Levelling foot for a 55 kg benchtop instrument; four per machine, 480 a year.

- The base plate is 12 thick, with an M8 thread right through it. Its underside stands 26 above the bench, and the foot must raise it by up to 10 more with the whole thread still filled.
- A thin M8 nut, 4 high, locks the foot against the underside.
- A stuck-on rubber pad, 34 across and 3 thick, lies between foot and bench.
- On an uneven bench two feet carry everything: 55 × 9.81 / 2 = 270 N each. If the machine is then dragged, friction of 0.5 adds 135 N sideways at the bench.
- A case screw lies 26 from the foot's axis. Keep 7 free round that screw's axis, for its key.
- It is adjusted by spanner with the machine standing. The bench may be wet.

Sideways drag decides the stud. With the foot run out by 10, the bench lies 32 below the lock nut: 135 × 32 = 4,300 N·mm. An M8 thread's core of 6.47 has a section modulus of 26.6 mm³, so it sees about 160 MPa, and the 270 N of weight add 8. Stainless 303 bears that, does not rust on a wet bench, and turns and threads well.

Foot, collar and stud are turned in one piece from bar, so no joint can work loose.

- **Stud 32.5 long:** run out by 10, the upper face of the base lies 31.5 above the collar, and the 1 chamfer on the stud's end leaves full thread up to just there. A stud 32 long would leave the last 0.5 of the base's thread unfilled.
- **Disc 35 wide, 9 thick:** it backs the whole 34 pad, and 270 N gives only 0.3 MPa between them. Its edge stays 8.7 from the case screw's axis, which leaves the key its room.
- **Collar:** flats 12 apart and 4.5 high, between disc and nut, where an open spanner reaches them from the side.

The part in FreeCAD (millimetres):

```python
"""Foot. Origin: the middle of the disc's underside, which lies on the pad, 3 above the bench."""

import math

import FreeCAD as App
import Part
from FreeCAD import Vector

FOOT_D = 35
FOOT_T = 9
FOOT_COLLAR_AF = 12
FOOT_COLLAR_H = 4.5
FOOT_STEM = 32.5  # run out by 10, it still fills the base's thread; a thin nut under the base locks it


def section(points):
    corners = [Vector(x, 0, z) for x, z in points]
    return Part.Face(Part.makePolygon(corners + corners[:1]))


def hexagon(flats, z=0):
    radius = flats / 2 / math.cos(math.radians(30))
    corners = [
        Vector(radius * math.cos(math.radians(60 * i)), radius * math.sin(math.radians(60 * i)), z)
        for i in range(6)
    ]
    return Part.Face(Part.makePolygon(corners + corners[:1]))


r, top = FOOT_D / 2, FOOT_T + FOOT_COLLAR_H + FOOT_STEM
foot = section([(0, 0), (r - 0.5, 0), (r, 0.5), (r, FOOT_T - 0.5), (r - 0.5, FOOT_T), (4, FOOT_T), (4, top - 1), (3, top), (0, top)]).revolve(Vector(0, 0, 0), Vector(0, 0, 1), 360)
collar = hexagon(FOOT_COLLAR_AF, FOOT_T).extrude(Vector(0, 0, FOOT_COLLAR_H))
foot = foot.fuse(collar).removeSplitter()

result = foot
Part.show(result)
```
